Two small hydraulic cylinders raise the boom of a model excavator, and this is their piston rod, twenty a year. It slides in a brass gland with an 8.05 mm bore and an 8 x 1 mm O-ring; the piston, for a 16 mm bore, stops against an inner face 6 mm before the gland's outer end, and the stroke is 47 mm, after which the brass rod eye meets the gland. Piston and eye must both be removable, each offers at least 6 mm of depth for its joint, and trapped oil at up to 6 MPa pushes the rod with 1,206 N or pulls it with 905 N.

The gland fixes the diameter at 8 mm, and the seal wants a smooth surface, so the rod starts as ground stainless bar. Only its ends are turned.

Between shoulders it is 53 mm long: 47 mm of stroke plus the 6 mm of gland beyond the piston's stop. Each end has an M4 thread, 6 mm long with its relief, for piston and eye.

Pushing loads go through the shoulders. About 30 mm² of face carries 1,206 N at 40 MPa, so the threads are spared. Pulling loads pass the 3 mm relief behind the thread: 905 / 7.07 = 128 MPa, which cold-drawn 303 carries. The relief lets the shoulder seat squarely against piston and eye.

Both shoulders have a 0.3 mm chamfer, so the O-ring slides on without being cut.

CAD program (build123d, mm):

```python
"""Lift rod."""

import math
from build123d import *

LEAD_IN = 0.3
LARGE, SMALL = (14, 12, 8), (10, 8, 4)
LIFT = (18, 16, 8)
GLAND_L = 10
GLAND_ROOM = 4
PLUG_L, PLUG_SPIGOT = 9, 4  # the small cylinder's flush gland
ROD_THREAD = 6
ROD_RELIEF = 1.8
ROD_END = {LIFT: 4, LARGE: 4, SMALL: 3}  # threads of piston and eye
BARRELS = {"lift": (73, 47), "adjusting": (107, 81.5), "stick": (172, 107), "bucket": (119, 89.5)}


def outline(corners):
    """The face within these corners."""
    ends = []
    for before, corner, after in zip(corners[-1:] + corners[:-1], corners, corners[1:] + corners[:1]):
        at = Vector(*corner[:2])
        back, on = (Vector(*before[:2]) - at).normalized(), (Vector(*after[:2]) - at).normalized()
        half, r = math.radians(back.get_angle(on)) / 2, corner[2] if len(corner) > 2 else 0
        ends.append((at + back * r / math.tan(half), at + (back + on).normalized() * (r / math.sin(half) - r), at + on * r / math.tan(half))
                    if r else (at,))
    edges = []
    for this, following in zip(ends, ends[1:] + ends[:1]):
        edges += [Edge.make_three_point_arc(*this)] if len(this) == 3 else []
        edges.append(Edge.make_line(this[-1], following[0]))
    face = Face(Wire(edges))
    return face if face.normal_at().Z > 0 else -face


def half_section(*corners):
    """(diameter, z) corners, as the face that is revolved about z."""
    return Plane.XZ * outline([(d / 2, z) for d, z in corners])


def rod_length(size, name):
    return BARRELS[name][1] + (PLUG_L + PLUG_SPIGOT if size == SMALL else GLAND_L - GLAND_ROOM)


size = LIFT
name = "lift"

length, d, m = rod_length(size, name), size[2], ROD_END[size]
root = 0.75 * m
end = [(d, -LEAD_IN), (d - 2 * LEAD_IN, 0), (root, 0), (root, ROD_RELIEF), (m, ROD_RELIEF), (m, ROD_THREAD - (m - root) / 2), (root, ROD_THREAD),
       (0, ROD_THREAD)]
with BuildPart() as rod:
    revolve(half_section(*[(d, -z) for d, z in end[::-1]], *[(d, length + z) for d, z in end]), Axis.Z)

result = rod.part
```
